We need the upright for the welded base of a laboratory cabinet on casters. Along each long side a lower and an upper rail run level, one above the other, 470 mm apart face to face. Both are steel tube, 50 mm square with a 3 mm wall. Four uprights stand between them on each side, eight in a cabinet, 160 a year.

The cabinet weighs up to 700 kg. On a poor floor two uprights may carry all of it, 3.4 kN each. Two people pushing the cabinet add up to 1 kN sideways at the upper rail; assume that one upright takes it, held stiffly at both ends. Panels lie against the rails' outer faces, so nothing may stand proud of them. The base is coated as a whole and lives indoors, with an occasional splash.

I use the rails' own tube, 50 x 50 x 3 in S235, sawn square to 470 mm. The faces then lie flush for the panels, one stock size serves rails and uprights alike, and walls of equal thickness weld well.

The section has about 546 mm², so 3.4 kN gives 6.2 MPa. The side push bends an upright held at both ends by 1,000 × 235 mm = 235 N m. On a section modulus of 7.9 cm³ that is 30 MPa. Together they stay below 40 MPa, against a yield of 235. A smaller tube would carry this too, but would leave a step at the rails. There are no holes, since nothing is screwed into the uprights. The coat goes on after welding.

CAD program (build123d, mm):

```python
"""Leg."""

from build123d import *

BASE_Z = 125
WAIST_Z = 720
TUBE, TUBE_WALL, TUBE_R = 50, 3, 5
DECK_T = 15
PAD_T = 10
FRAME_TOP = WAIST_Z - DECK_T - PAD_T
LEG_L = FRAME_TOP - BASE_Z - 2 * TUBE
CUT = Mode.SUBTRACT


def tube_section(w, h, wall, r, plane):
    with BuildSketch(plane) as sketch:
        RectangleRounded(w, h, r)
        RectangleRounded(w - 2 * wall, h - 2 * wall, r - wall, mode=CUT)
    return sketch.sketch


with BuildPart() as leg:
    extrude(tube_section(TUBE, TUBE, TUBE_WALL, TUBE_R, Plane.XY), LEG_L)

result = leg.part
```
